This part grips a mains cable against a fixed copper bar, 9 x 3.5 mm with 1 mm corner radii. An M5 x 12 screw turns in it. The screw's tip bears on the bar's front, so the part is drawn forward and pulls the cable against the bar's back. At 2.5 Nm that is about 2,500 N.

Cables run from 2.3 to 7.6 mm across and come through an 8 x 8 mm entry directly behind the bar.

The pocket is 13.7 mm wide and must stop the part turning. Measured along the bar from the screw's axis, it runs from 6.1 mm inwards to 3.1 mm outwards behind the bar, and to 7 mm outwards in front of it. The wall at 3.1 mm reaches 1.2 mm forward of the bar's back. The screw's head begins 12 mm before the bar's front. An apron 0.6 mm thick will be fixed underneath; when the clamp is open it rests on ribs 10.4 mm behind the bar's back.

Indoors, 55 °C. 400,000 a year.

At 400,000 a year a folded strip beats a machined block, so I stamp it from 1.8 mm steel. The floor is the weak place. The walls are no thicker and bend with it, so they hold its ends only in part. With the frame 11.8 mm wide and 14.9 mm high between mid-thicknesses, the ends take 2,500 x 11.8 / 8 / (1 + 14.9 / 11.8) = 1,630 Nmm. The middle, under a thin cable, sees 2,500 x 11.8 / 4 - 1,630 = 5,700 Nmm. On 9 x 1.8² / 6 = 4.9 mm³ that is about 1,200 MPa. That rules out mild steel; 16MnCr5 is carbonitrided after forming, so that its hard skin carries the peak. The cage is then zinc plated and, within 4 hours, baked at about 200 °C for at least 8 hours, because hydrogen from the plating can crack hardened steel under load. The margin is thin: sample cages, plated and baked, must first hold the thinnest cable, tightened to 2.5 Nm, for 48 hours without cracking or staying bent.

The ends lap in front and are laser-welded, so the frame cannot unfold. They are tapped together, which gives 3.6 mm of metal, or 4.5 threads.

The inside is 10 mm wide and opens to 8 mm behind the bar. It closes to 0.5 mm, where the 2.7 mm inner corner radii meet the bar. The outside is 13.6 mm wide, so the pocket stops it turning.

The floor ends 3 mm out from the screw, short of the entry. The flaps run on to 5.2 mm to leave metal round the thread. Two shallow grooves in the floor bite the wire.

The model, in build123d:

```python
"""Clamp cage. A strip folded into a frame; its wider ends lap at the front, are laser-welded, and then tapped together.

The origin is on the screw's axis, at the back of the floor; y points outwards along the bar, z to the front.
With the clamp open, the bar's back is at z = 9.8.
"""

from build123d import *

MIDDLE = [(0, 0)]
DRAFT = 0.5
CAGE_W, CAGE_H, CAGE_T, CAGE_R, CAGE_LAP = 10, 12.1, 1.8, 2.7, 0.1  # width, height and radius inside
CAGE_IN, CAGE_OUT, FLAP_OUT = -6, 3, 5.2  # ends of the cage and of its flaps from the screw's axis
FLAPS = (5.25, 6.6)
GROOVE_L, GROOVE_W, GROOVES = 3, 0.8, (-3, 0.6)
SCREW_D = 5


def plan(z, places, w, h=None, r=0):
    """Rectangles w x h, or circles w across, at height z."""
    with BuildSketch(Plane.XY.offset(z)) as sketch:
        with Locations(*places):
            if h is None:
                Circle(w / 2)
            elif r:
                RectangleRounded(w, h, r)
            else:
                Rectangle(w, h)
    return sketch.sketch


def boss(z0, z1, places, w, h=None, r=0, taper=DRAFT, mode=Mode.ADD):
    """Extrudes a plan from z0 to z1, narrowing by its draft on the way."""
    solid = extrude(plan(z0, places, w, h, r), abs(z1 - z0), taper=taper, mode=Mode.PRIVATE)
    add(solid if z1 > z0 else solid.mirror(Plane.XY.offset(z0)), mode=mode)


def pocket(*sizes, **words):
    boss(*sizes, **words, mode=Mode.SUBTRACT)


inner, outer, t = CAGE_W / 2, CAGE_W / 2 + CAGE_T, CAGE_T
low, high = t + CAGE_H, 2 * t + CAGE_H + CAGE_LAP
under, over = inner - CAGE_R - FLAPS[0], FLAPS[1] - inner + CAGE_R
inside = [(inner, low), (inner, t), (-inner, t), (-inner, high)]
outside = [(-outer, high + t), (-outer, 0), (outer, 0), (outer, low + t)]
with BuildPart() as cage:
    with BuildSketch(Plane.XZ.offset(-CAGE_IN)) as strip:
        Polygon((under, low), *inside, (over, high), (over, high + t), *outside, (under, low + t), align=None)
        for corners, radius in ((inside, CAGE_R), (outside, CAGE_R + t)):
            fillet([strip.vertices().sort_by_distance(c)[0] for c in corners], radius)
    extrude(amount=CAGE_IN - FLAP_OUT)
    # Floor and walls end short of the flaps, behind the entry tunnel
    with BuildSketch(Plane.YZ):
        with Locations((CAGE_OUT, low - CAGE_R)):
            RectangleRounded(CAGE_H, 2 * CAGE_H, 0.5, align=(Align.MIN, Align.MAX))
    extrude(amount=CAGE_W, both=True, mode=Mode.SUBTRACT)
    pocket(high + t, low - 1, MIDDLE, SCREW_D, taper=0)
    pocket(t, t - 0.2, [(0, y) for y in GROOVES], GROOVE_L, GROOVE_W, taper=0)

result = cage.part
```
